- Job: raises a motor's power socket above the housing and encloses its wiring.
- Datum: the housing's flat top, under the socket's centre; x runs forward along the motor.
- Housing: flat strip 43 wide; M3 threads at (±7, ±12).
- Through the strip come three 2.4 mm leads, in a grommet 14.4 across at x = -8. An earth lug of radius 4 sits at x = 11.5, and its lead loops round the others.
- Socket on top: flange 38 square, M3 screws on a 31 square, tail 25 across, solder cups 8 below the flange.
- Flat gaskets 1.5 thick, above and below, work at 1.15.
- Top no higher than 35.
- Spray, IP65; 10,000 a year.

This is a small box with posts, feet and a window, all open along one line. A simple two-part die in A380 forms it, and one machining set-up drills and taps it.

It is 41 mm square at the top, enough for the 38 mm flange, and narrows to 40 mm on the strip. At 24 mm high it leaves about 13 mm between floor and solder cups for the looped leads. The well is cross-shaped, so each corner keeps a post for an M3 thread.

The floor has a window of 31.8 by 15.8 mm that frames both grommet and earth lug. Beside it, two feet 1.15 mm high stand on the housing under the M3 screws. They make metal contact and set the lower gasket's squeeze at 23%. Four small stops of the same height do this for the socket. The fixing screws lie inside the seal, so their holes cannot leak.

CAD program (FreeCAD, mm):

```python
"""Pedestal."""

import FreeCAD as App
import Part
from FreeCAD import Vector
from math import radians, tan

DRAFT = 1
CORE_DRAFT = 2
CAST_R = 1.2
TAP_DRILL = {3: 2.5, 4: 3.3, 5: 4.2, 6: 5.0}
PITCH = {3: 0.5, 4: 0.7, 5: 0.8, 6: 1.0, 8: 1.25}
CLEARANCE = {3: 3.4, 4: 4.5, 5: 5.5}
DRILL_POINT = 140
PEDESTAL = 41
PEDESTAL_H = 24
WELL = 33
WELL_ARM = 23
FLOOR_T, FOOT_AT, FOOT_L, FOOT_W, WINDOW = 4, (7, 12), 28, 7, (31.8, 15.8)
GASKET_GAP = 1.15
STOP_D = 5.2  # the socket is screwed down on four stops, which set its gasket's squeeze
SOCKET_HOLES = 31
SOCKET_THREAD = 8.5


def corners(dx, dy):
    return [(dx, dy), (-dx, dy), (-dx, -dy), (dx, -dy)]


def lean(length, angle):
    return length * tan(radians(angle))


def outline(points, z, inset=0):
    """A wire at height z through square corners, counterclockwise, moved in by inset; the third number rounds a corner."""
    places = [Vector(x, y, z) for x, y, radius in points]
    arcs = []
    for i, (x, y, radius) in enumerate(points):
        before = (places[i] - places[i - 1]).normalize()
        after = (places[(i + 1) % len(places)] - places[i]).normalize()
        turn = before.cross(after).z  # 1 at an outer corner, -1 at an inner one
        inward = after - before
        corner = places[i] + inward * (inset * turn)
        r = radius - inset * turn
        middle = corner + inward * (r * (1 - 0.5 ** 0.5))
        arcs.append((corner - before * r, middle, corner + after * r))
    edges = []
    for i, (start, middle, end) in enumerate(arcs):
        edges.append(Part.Arc(start, middle, end).toShape())
        edges.append(Part.LineSegment(end, arcs[(i + 1) % len(arcs)][0]).toShape())
    return Part.Wire(edges)


def drafted(profile, start, end, angle):
    """A prism from z = start to z = end, which narrows by the draft angle on its way."""
    inset = lean(abs(end - start), angle)
    return Part.makeLoft([outline(profile, start), outline(profile, end, inset)], True, True)


def rounded_square(long, wide, radius):
    return [(x, y, radius) for x, y in corners(long / 2, wide / 2)]


def drill_depth(size, thread):
    return thread + 3 * PITCH[size]


def tapped_hole(size, thread):
    """A blind tapped hole from z = 0 down, with the drill's point."""
    core, depth = TAP_DRILL[size] / 2, drill_depth(size, thread)
    down = Vector(0, 0, -1)
    hole = Part.makeCylinder(size / 2, thread, Vector(0, 0, 0), down)
    drill = Part.makeCylinder(core, depth, Vector(0, 0, 0), down)
    point = Part.makeCone(core, 0, lean(core, 90 - DRILL_POINT / 2), Vector(0, 0, -depth), down)
    return hole.multiFuse([drill, point])


SOCKET_SCREW_POINTS = corners(SOCKET_HOLES / 2, SOCKET_HOLES / 2)
FOOT_POINTS = corners(*FOOT_AT)


def well_outline(long, wide):
    """The room under a socket: a cross that leaves a post for each screw."""
    a, b, arm = long / 2, wide / 2, WELL_ARM / 2
    quarter = [(a, arm), (arm, arm), (arm, b)]
    points = [(sx * x, sy * y) for sx, sy in corners(1, 1) for x, y in quarter[::sx * sy]]
    return [(x, y, CAST_R) for x, y in points]


def socket_stop():
    return Part.makeCone(STOP_D / 2, STOP_D / 2 - 0.1, GASKET_GAP)


def pedestal_casting():
    """It stands on two feet, which set the squeeze of the gasket round them."""
    stop = socket_stop()
    pedestal = drafted(rounded_square(PEDESTAL, PEDESTAL, 1.5), PEDESTAL_H, GASKET_GAP, DRAFT)
    foot = drafted(rounded_square(FOOT_L, FOOT_W, 2), GASKET_GAP, 0, 10)
    pedestal = pedestal.multiFuse([foot.translated(Vector(0, y, 0)) for y in (FOOT_AT[1], -FOOT_AT[1])])
    pedestal = pedestal.cut(drafted(well_outline(WELL + 0.5, WELL), PEDESTAL_H, FLOOR_T, CORE_DRAFT))
    pedestal = pedestal.cut(drafted(rounded_square(*WINDOW, 2), FLOOR_T, GASKET_GAP, 4))
    pedestal = pedestal.multiFuse([stop.translated(Vector(x, y, PEDESTAL_H)) for x, y in SOCKET_SCREW_POINTS])
    return pedestal.removeSplitter()


pedestal, thread = pedestal_casting(), tapped_hole(3, SOCKET_THREAD)
for x, y in FOOT_POINTS:
    pedestal = pedestal.cut(Part.makeCylinder(CLEARANCE[3] / 2, FLOOR_T, Vector(x, y, 0)))
for x, y in SOCKET_SCREW_POINTS:
    pedestal = pedestal.cut(thread.translated(Vector(x, y, PEDESTAL_H + GASKET_GAP)))

result = pedestal
Part.show(result)
```
